When a turbomolecular pump is switched off, the operator lets dry gas in through a small port in its aluminium base, and 1,500 closures a year are needed that work by hand and hold vacuum the rest of the time. The port has an 18 mm spot face, sunk 2 mm into the base's side; from that face an M8 × 1.25 thread runs 19 mm deep, and an O-ring of 9 mm bore and 2 mm cord lies in a recess 14 mm across and 1.5 mm deep.

Fingers alone must open and close this port, so the closure is a screw with a large round head that presses on the O-ring.

- **Head:** 17 mm across, it fits the 18 mm spot face and overlaps the 14 mm recess by 1.5 mm all round. Metal then meets metal, and the ring is squeezed by a quarter however hard the plug is turned. At 8 mm high it stands 6 mm out of the base, for grip. A smooth rim can slip in oily or gloved fingers, so those outer 6 mm have a straight knurl: 53 grooves at 1 mm pitch, 0.4 mm deep.
- **Thread:** M8, 16 mm long, so it cannot bottom in the 19 mm hole before the head seats. The ring is squeezed by 0.5 mm, so it lets go after 0.5 / 1.25 = 0.4 of a turn. Most of the thread still holds the plug while gas starts to leak in.
- **Relief:** 2.5 mm under the head is cut to 6.25 mm diameter, so the thread can be finished and the head sits flat.

It is turned from 304 stainless bar, which stands repeated use and stays bare in vacuum.

CAD program (OpenSCAD, mm):

```openscad
// Vent plug. A knurled, round-headed screw that shuts the vent port.

$fn = 96;

PITCH = 1.25;
VENT_D = 8;
PLUG_L = 16;
PLUG_HEAD_T = 8;
PLUG_RIM = 4.5;
KNURL_Z = 2;  // the head is smooth below this, inside the spot face
KNURL_PITCH = 1;
KNURL_DEPTH = 0.4;

function thread_root(d) = d / 2 - 0.7 * PITCH;

// A male thread below z = 0, with a chamfer at its tip and a relief under the shoulder.
function threaded_end(d, length) =
    let (root = thread_root(d), relief = 2 * PITCH)
    [
        [d / 2 - 1, -length],
        [d / 2, 1 - length],
        [d / 2, -relief],
        [root, -relief],
        [root, 0]
    ];

d = VENT_D;

r = d / 2 + PLUG_RIM;

// Straight V grooves round the part of the head that stands out of the base.
module knurl() {
    count = round(2 * PI * r / KNURL_PITCH);
    for (k = [0 : count - 1])
        rotate([0, 0, 360 * k / count])
            translate([r, 0, KNURL_Z])
                cylinder(r = KNURL_DEPTH, h = PLUG_HEAD_T, $fn = 4);
}

module plug() {
    difference() {
        rotate_extrude()
            polygon(concat(
                [[0, -PLUG_L]],
                threaded_end(d, PLUG_L),
                [[r, 0], [r, PLUG_HEAD_T], [0, PLUG_HEAD_T]]
            ));
        knurl();
    }
}

plug();
```
